Needed: 120 a year of the cross member in the middle of a tilting patient table. It joins two side tubes whose inner faces are 520 mm apart, and fills the 80 mm between the deck sheet above and the cover sheet below.

Two rubber buffers with M6 studs 10 mm long fix to its underside through the cover sheet, 110 mm each side of the midline. They carry the level table with 1.3 kN each. On the foot-side face, at the midline, sit the lugs of an actuator that pushes or pulls along the table with 3.5 kN at its peak. The frame is welded and then painted.

The actuator sets the section, not the buffers. Taken as simply supported, 3.5 kN at mid-span gives 3,500 × 520 / 4 = 455 N m across the narrow side. A 30 × 80 × 4 mm tube has about 7,200 mm³ that way, so it sees 63 MPa. The buffers bend it the stiff way with only 1,300 × 150 = 195 N m, about 16 MPa. S235 is enough for both.

The 80 mm height lets the deck and the cover sheet lie directly on it. The 4 mm wall holds four turns of M6 thread, so the buffers screw straight into the tube without welded nuts.

It is sawn square to 520 mm and drilled in a jig. The side tubes close both ends, so a 7 mm vent in the underside lets air out during welding and coating.

CAD program (OpenSCAD, mm):

```openscad
// Table mid tube.

$fn = 96;

VENT = 7;  // vent of a closed tube
RAIL = [30, 80, 3];
SIDE_TUBE = [40, 80, 4];
TAPPED_TUBE = [30, 80, 4];  // its wall takes the buffers' M6 thread
TABLE_HALF = 300;
SIDE_IN = TABLE_HALF - SIDE_TUBE[0];
MID_CROSS_X = 830;
BUFFER_AT = [MID_CROSS_X, 110];
SIDES = [-1, 1];  // near, far
eps = 0.01;

size = TAPPED_TUBE;
length = 2 * SIDE_IN;

// Holes drilled upwards from each place.
module holes(d, depth, places) {
    for (p = places)
        translate(p - [0, 0, eps])
            cylinder(d = d, h = depth + 2 * eps);
}

module rounded_rectangle(wide, high, r) {
    offset(r = r)
        square([wide - 2 * r, high - 2 * r], center = true);
}

module tube_section(size) {
    wall = size[2];
    difference() {
        rounded_rectangle(size[0], size[1], 2 * wall);
        rounded_rectangle(size[0] - 2 * wall, size[1] - 2 * wall, wall);
    }
}

difference() {
    rotate([90, 0, 0])
        linear_extrude(height = length, center = true)
            tube_section(size);
    holes(VENT, size[2], [[0, length / 8, -size[1] / 2]]);
    holes(6, TAPPED_TUBE[2], [for (s = SIDES) [0, s * BUFFER_AT[1], -RAIL[1] / 2]]);
}
```
